The nose of our cleaning robot rests on one swivelling roller, and this part carries the roller. Datum: the swivel axis at floor level.

The fork turns in a round well in the chassis, 33.6 mm wide at its mouth at z 13, with its roof at z 25. An 8 mm thrust boss comes down from the roof to z 24. A 4 mm steel stem, fixed in the fork, turns in the chassis above. The roller is 12 mm wide and crowned, 20 mm in diameter in the middle and 16.8 mm at its ends, on a steel pin 2.5 × 16 mm.

The nose weighs about 3.5 N. The robot must climb a 10 mm sill nose first, and its wheels push with only 3.75 N at rated torque. Allow for friction of 0.3. The fork has to swivel freely on wet, hairy floors. Make 100,000 a year.

A 20 mm roller alone meets a 10 mm edge head on, at the height of its pin. So the fork's two cheeks run forward as skids, sloping from z 11.5 down to z 3. At 28° the push needed is 3.5 × tan(28° + 16.7°) = 3.5 N, just within the 3.75 N available. Below z 6.4 the roller stands ahead of the skids and briefly needs 3.5 × tan 69° = 9.1 N, so the robot must take a sill with a run-up. That has to be tested.

The roller trails the swivel axis by 6 mm. That turns the fork, and still keeps the roller within a 15.5 mm radius at the well's mouth, against 16.8.

Acetal slides well on the sill and on the thrust boss, and injection moulding forms the lot; two slides make the pin's holes. These are 2.46 mm, to grip the pin, and the cheeks leave the roller 0.3 mm each side. A 2 mm disc, 31.6 mm across, shields the well from hair. Its raised centre bears on the boss and lengthens the stem's 3.92 mm press hole to 3 mm.

CAD program (build123d, mm):

```python
"""Caster fork."""

import math
from build123d import *

WALL = 2
DRAFT = 1
RIB_DRAFT = 0.6
TRAIL = 6
ROLLER_D = 20
ROLLER_W = 12
WELL_D = 33.6
WELL_Z = 25
STEM_D = 4
SKID_X, SKID_Z, SKID_ANGLE = -13, 11.5, 28
SIDES = (-1, 1)  # left, right
CUT = Mode.SUBTRACT


def slope(angle):
    return math.tan(math.radians(angle))


def rect(x0, x1, y0, y1, corner=0):
    return outline([(x0, y0), (x1, y0), (x1, y1), (x0, y1)], corner)


def outline(points, corner=0, grow=0):
    area = sum(x0 * y1 - x1 * y0 for (x0, y0), (x1, y1) in zip(points, points[1:] + points[:1]))
    with BuildSketch() as sketch:
        Polygon(*(points if area > 0 else points[::-1]), align=None)
        if corner:
            fillet(sketch.vertices(), corner)
        if grow:
            offset(amount=grow)
    return sketch.sketch


def disc(diameter, at=(0, 0)):
    with BuildSketch() as sketch, Locations(at):
        Circle(diameter / 2)
    return sketch.sketch


def prism(sketch, z0, z1, draft=DRAFT):
    """The sketch at z0, extruded to z1 and narrowing that way by the draft."""
    with BuildPart() as feature:
        extrude([face if face.normal_at().Z > 0 else -face for face in sketch.faces()], abs(z1 - z0), taper=draft)
        if z1 < z0:
            mirror(about=Plane.XY, mode=Mode.REPLACE)
    return Pos(0, 0, z0) * feature.part


def along_y(sketch, y0, y1, draft=0):
    """A sketch in x and z, extruded along y."""
    return Plane.XZ * prism(sketch, -y0, -y1, draft)


def turned(profile, at=(0, 0)):
    """A profile of radii and heights, revolved about an upright axis."""
    with BuildPart() as feature:
        with BuildSketch(Plane.XZ):
            Polygon(*profile, align=None)
        revolve(axis=Axis.Z)
    return Pos(*at) * feature.part


def bores(points, diameter, z0, z1, lead=0.3, draft=0):
    """Holes that open at z0 with a lead-in chamfer."""
    way = math.copysign(1, z1 - z0)
    bore = turned([(0, z0), (diameter / 2 + lead, z0), (diameter / 2, z0 + way * lead), (diameter / 2 - abs(z1 - z0) * slope(draft), z1), (0, z1)])
    return [Pos(*point) * bore for point in points]


def roller_pin_hole(side):
    return along_y(disc(2.46, (TRAIL, ROLLER_D / 2)), 0, side * 50)


top, half = WELL_Z - 2, ROLLER_W / 2 + 0.3
with BuildPart() as fork:
    add(turned([(0, top - WALL), (WELL_D / 2 - 1, top - WALL), (WELL_D / 2 - 1.05, top), (4, top), (3.9, WELL_Z - 1), (0, WELL_Z - 1)]))
    heel = SKID_Z - (TRAIL - 3 - SKID_X) * slope(SKID_ANGLE)  # the cheeks run ahead as skids, which lift the nose onto a 10 mm sill
    cheek = outline([(SKID_X, top - 1), (SKID_X + 0.2, SKID_Z), (TRAIL - 3, heel), (TRAIL + 3, heel), (12.5, top - 1)])
    add([along_y(cheek, side * half, side * (half + 2.4)) & prism(rect(-20, 20, side * half, side * (half + 2.4)), top - 1, heel - 1, RIB_DRAFT) for side in SIDES])
    add([*(roller_pin_hole(side) for side in SIDES), *bores([(0, 0)], STEM_D - 0.08, top - WALL, WELL_Z)], mode=CUT)

result = fork.part
```
